The emergency stop of a test vehicle sits in a button box beside the clear cover, at the top of the right side wall. Something has to hold up both the box and the cover's edge there. One vehicle, one piece. Datum: the wall's inner face, level with its top; lengths from the box's middle, in mm.

- Wall: 6 thick, with M4 threads 21 below the top, at ±60 and ±99.
- Box: 80 x 186, its middle 32 in from the wall. M4 screws enter its underside at ±70. A cable gland, 27.7 over its corners, hangs down at +48.
- Cover: its edge runs 75 in from the wall, its underside level with the wall's top, and wants at least 10 of support.
- Load: a 400 N blow on the stop button, 32 in from the wall, at +57.

A shelf level with the wall's top and a flange to screw it on make an angle, so this is one piece of 3 mm 5052-H32, laser-cut and folded once.

The shelf reaches 87 mm in, which gives the cover 12 mm to lie on. The flange is 34 mm high.

The blow sets the thickness. 400 N at 32 mm bends the fold with 12.8 N m. The stop button sits toward one end, so I count only half of the 188 mm length: 12,800 / 141 mm³ = 91 MPa, about half the sheet's yield.

The inner screw at +60 is almost in line with the stop button and takes most of the pull. The outer pair sits in short ears beyond the shelf's ends.

A 30 mm hole passes the gland with its corners. It lies clear of the fold, where the bending is greatest.

The part in OpenSCAD (millimetres):

```openscad
// Button bracket. Origin: on the wall's inner face, level with its top. The shelf carries the button box and the edge of the lid's notch.

$fn = 96;

FLOOR_W = 490;
INSIDE = FLOOR_W / 2;
LID_GAP = 3;  // round the button box
LID_LEDGE = 12;  // the lid's lap on the box's bracket
BOX = [80, 186, 55];
BOX_X = -213;
BOX_SCREW_Y = [-70, 70];
BOX_LEAD_Y = 48;
GLAND_HOLE_D = 30;
NOTCH_X = BOX_X + BOX[0] / 2 + LID_GAP;
SHELF_T = 3;
SHELF_R = 4;
SHELF_W = INSIDE + NOTCH_X + LID_LEDGE;
SHELF_L = 188;
SHELF_H = 34;
SHELF_EAR = 13;
SHELF_EAR_H = 26;
SHELF_SCREW_DROP = 21;
SHELF_SCREW_Y = [-99, -60, 60, 99];  // the inner two take a blow on the stop button
CLEAR_M4 = 4.5;
eps = 0.1;

// A point of the bend, at an angle on radius r.
function bend(r, angle) =
    [SHELF_R + SHELF_T + r * cos(angle), -SHELF_R - SHELF_T + r * sin(angle)];

module section() {
    step = 360 / $fn;
    polygon(concat(
        [for (a = [90 : step : 180]) bend(SHELF_R + SHELF_T, a)],
        [[0, -SHELF_H], [SHELF_T, -SHELF_H]],
        [for (a = [180 : -step : 90]) bend(SHELF_R, a)],
        [[SHELF_W, -SHELF_T], [SHELF_W, 0]]
    ));
}

// A hole down through the shelf.
module shelf_hole(y, d) {
    translate([BOX_X + INSIDE, y, -SHELF_T - eps])
        cylinder(d = d, h = SHELF_T + 2 * eps);
}

difference() {
    union() {
        rotate([90, 0, 0])
            linear_extrude(height = SHELF_L, center = true)
                section();
        translate([0, -SHELF_L / 2 - SHELF_EAR, -SHELF_H])
            cube([SHELF_T, SHELF_L + 2 * SHELF_EAR, SHELF_EAR_H]);
    }
    for (y = SHELF_SCREW_Y)
        translate([-eps, y, -SHELF_SCREW_DROP])
            rotate([0, 90, 0])
                cylinder(d = CLEAR_M4, h = SHELF_T + 2 * eps);
    for (y = BOX_SCREW_Y)
        shelf_hole(y, CLEAR_M4);
    shelf_hole(BOX_LEAD_Y, GLAND_HOLE_D);
}
```
